Clinics plug supports and attachments into a therapy chair: a leg restraint, handles, foot bars. This part receives them.

- Attachments have square bars of 31.75 mm. They must slide in by hand and be held at any depth.
- A hand knob with an M8 stud clamps the bar from one side, 40 mm from the socket's reference end. Its threaded seat is a separate piece on the outside.
- The socket joins steel frame tubes and plates of the chair, and works upright or lying.
- Load: 500 N on a restraint's pad, 0.26 m to the side of the bar, which twists it with 130 N m.
- No rattle once the bar is clamped.
- Indoors, wiped with disinfectant.
- Four on each chair, 800 a year.

Standard square tube of 38.1 mm with a 3.175 mm wall has a bore of exactly 31.75 mm. The bar would not slide, and the tube's weld seam stands in the way as well. So the socket is sawn from this tube and broached to 3 mm walls. That removes the seam and gives a 32.1 mm bore, 0.35 mm over the bar.

S235 is enough and welds easily to the chair; paint protects the outside.

The restraint twists the bar. Its flats bear on four walls, about 12 mm from the axis, so 130 N m puts 130 / (4 x 0.012) = 2.7 kN on each, spread along the socket's length of 150 mm. Until they bear, the play lets the bar turn by about 0.35 / 24 = 0.015 rad, or 4 mm at the pad. The knob takes this up under light loads only.

A single 9 mm hole, 40 mm from the end and through one wall only, lets the M8 stud reach the bar. The opposite wall stays whole and backs it.

CAD program (build123d, mm):

```python
"""Socket."""

import math
from build123d import *

CLEAR = {3: 3.4, 4: 4.5, 5: 5.5, 6: 6.6, 8: 9, 10: 11, 12: 13.5}
SOCKET = 38.1
WALL = 3
CORNER = 4
SOCKET_L = 150
KNOB_DOWN = 40


def span(size):
    return size if isinstance(size, tuple) else (-size / 2, size / 2)


def spot(axis, level, at):
    """The point at that level on an axis; at gives its other two coordinates, in the order x, y, z."""
    return Vector({"X": (level, at[0], at[1]), "Y": (at[0], level, at[1]), "Z": (at[0], at[1], level)}[axis])


def unit(way):
    return spot(way[-1], -1 if way[0] == "-" else 1, (0, 0))


def facing(way, level=0, at=(0, 0)):
    """A place whose z points that way."""
    return Location(Plane(spot(way[-1], level, at), x_dir=(0, 1, 0) if way[-1] == "X" else (1, 0, 0), z_dir=unit(way)))


def route(corners, closed=False):
    """Lines and arcs through (point, radius) corners."""
    stops = []
    for k, (p, r) in enumerate(corners):
        if not r:
            stops.append((p, None, p))
            continue
        back, on = (corners[k - 1][0] - p).normalized(), (corners[(k + 1) % len(corners)][0] - p).normalized()
        half = math.radians(back.get_angle(on)) / 2
        stops.append((p + back * (r / math.tan(half)), p + (back + on).normalized() * (r / math.sin(half) - r), p + on * (r / math.tan(half))))
    edges = []
    for k, (start, middle, end) in enumerate(stops):
        if middle is not None:
            edges.append(Edge.make_three_point_arc(start, middle, end))
        following = stops[(k + 1) % len(stops)][0]
        if (closed or k < len(stops) - 1) and (following - end).length > 1e-6:
            edges.append(Edge.make_line(end, following))
    return Wire(edges)


def outline(points, axis="Z", level=0):
    """A sketch across an axis; a point's third number is the radius of that corner."""
    return Face(route([(spot(axis, level, p), p[2] if len(p) > 2 else 0) for p in points], closed=True))


def oblong(x, y, r=0):
    (x0, x1), (y0, y1) = span(x), span(y)
    return [(x0, y0, r), (x1, y0, r), (x1, y1, r), (x0, y1, r)]


def prism(points, ends, axis="Z", mode=Mode.ADD):
    start, end = span(ends)
    extrude(outline(points, axis, start), amount=abs(end - start), dir=unit(axis) * math.copysign(1, end - start), mode=mode)


def rod(d, ends, at=((0, 0),), axis="Z", mode=Mode.ADD):
    start, end = span(ends)
    with Locations(*[facing(axis, (start + end) / 2, p) for p in at]):
        Cylinder(d / 2, abs(end - start), mode=mode)


def hole(d, ends, at=((0, 0),), axis="Z"):
    rod(d, ends, at, axis, Mode.SUBTRACT)


def box_tube(w, h, ends, axis="Z", wall=WALL, r=CORNER):
    prism(oblong(w, h, r), ends, axis)
    prism(oblong(w - 2 * wall, h - 2 * wall, max(r - wall, 0)), ends, axis, Mode.SUBTRACT)


with BuildPart() as socket:
    box_tube(SOCKET, SOCKET, (0, SOCKET_L))
    hole(CLEAR[8], (0, SOCKET), [(0, KNOB_DOWN)], "X")

result = socket.part
```
